A welding positioner's head tilts on two trunnions. This is the plain one, on the side away from the tilt gear. Distances run outward from the outer face of the head's end plate.

- End plate: mild steel, 8 mm thick, with a 30.2 mm hole. The trunnion becomes a permanent part of it, and the head is then painted.
- Bush: fixed, 30 mm bore, from 2 to 18 mm. Its inner end is a 42 mm flange that stops the head's sideways movement, with 0.4 mm of play here and the same at the other trunnion when the head is midway.
- Dust cap: 62 mm across, carried by the trunnion's outer end. It must stand at least 0.5 mm off the bearing's outer face, which is at 18 mm.
- Load: 510 N radially; 280 N outward along the axis while the tilt is cranked.
- Motion: 108°, by hand.
- 1,000 a year.

The trunnion is welded to the end plate, so it is turned from S355. Leaded free-cutting bar would machine faster but tends to crack in the weld.

The journal is 29.9 mm, 0.1 mm under the bush. Pressure is 510 / (30 x 16) = 1.1 MPa, and bending is negligible with the load 10 mm from the plate. The journal, the collar's outer face and the thread are masked when the head is painted.

A 42 mm collar, 1.6 mm thick, seats on the plate and sets the depth. Its outer face meets the bush flange, with the 0.4 mm of play asked for, and takes the 280 N over the flange's full width.

Inward, the shank goes 5 mm into the 8 mm plate. The 3 mm left over is a recess for the weld on the inside, away from the running faces.

The outer end is at 19 mm, so a flat cap stands 1 mm off the bearing with the head midway. An M8 thread 14 mm deep holds it. When the head shifts its 0.4 mm toward the gear side, 0.6 mm is left, which meets the 0.5 mm asked for. An end at 18.6 mm would leave only 0.2 mm there, 0.3 mm short. Both ends have 1 mm chamfers.

The part in OpenSCAD (millimetres):

```openscad
// Right trunnion.

$fn = 96;

PITCH = 1.25;  // M8
CORE = 6.8;
TRUNNION_D = 30;
COLLAR_D = 42;
TRUNNION_END = 163;  // the cap stays 0.6 off the bearing with the head 0.4 toward the gear
THRUST_X = 145.6;  // the head's thrust faces, 0.4 off the pivot bushes
CRADLE_RIGHT = 144;
CHEEK_T = 8;

JOURNAL_D = TRUNNION_D - 0.1;
TRUNNION_THREAD = 14;
RIGHT_STUB = [THRUST_X - CRADLE_RIGHT, TRUNNION_END - CRADLE_RIGHT];

eps = 0.01;

// A cylinder from z0 to z1 with both ends chamfered by c.
module chamfered_boss(d, z0, z1, c) {
    r = d / 2;
    rotate_extrude()
        polygon([
            [0, z0], [r - c, z0], [r, z0 + c],
            [r, z1 - c], [r - c, z1], [0, z1]
        ]);
}

// A blind thread down from z = top, drilled two pitches further.
module tapped(d, top, depth) {
    translate([0, 0, top - depth])
        cylinder(d = d, h = depth + eps);
    translate([0, 0, top - depth - 2 * PITCH])
        cylinder(d = CORE, h = 2 * PITCH + eps);
}

// z = 0 is the outer face of the head's end plate (the cheek).
module trunnion(collar, length) {
    difference() {
        union() {
            chamfered_boss(JOURNAL_D, 3 - CHEEK_T, length, 1);
            cylinder(d = COLLAR_D, h = collar);
        }
        tapped(8, length, TRUNNION_THREAD);
    }
}

trunnion(RIGHT_STUB[0], RIGHT_STUB[1]);
```
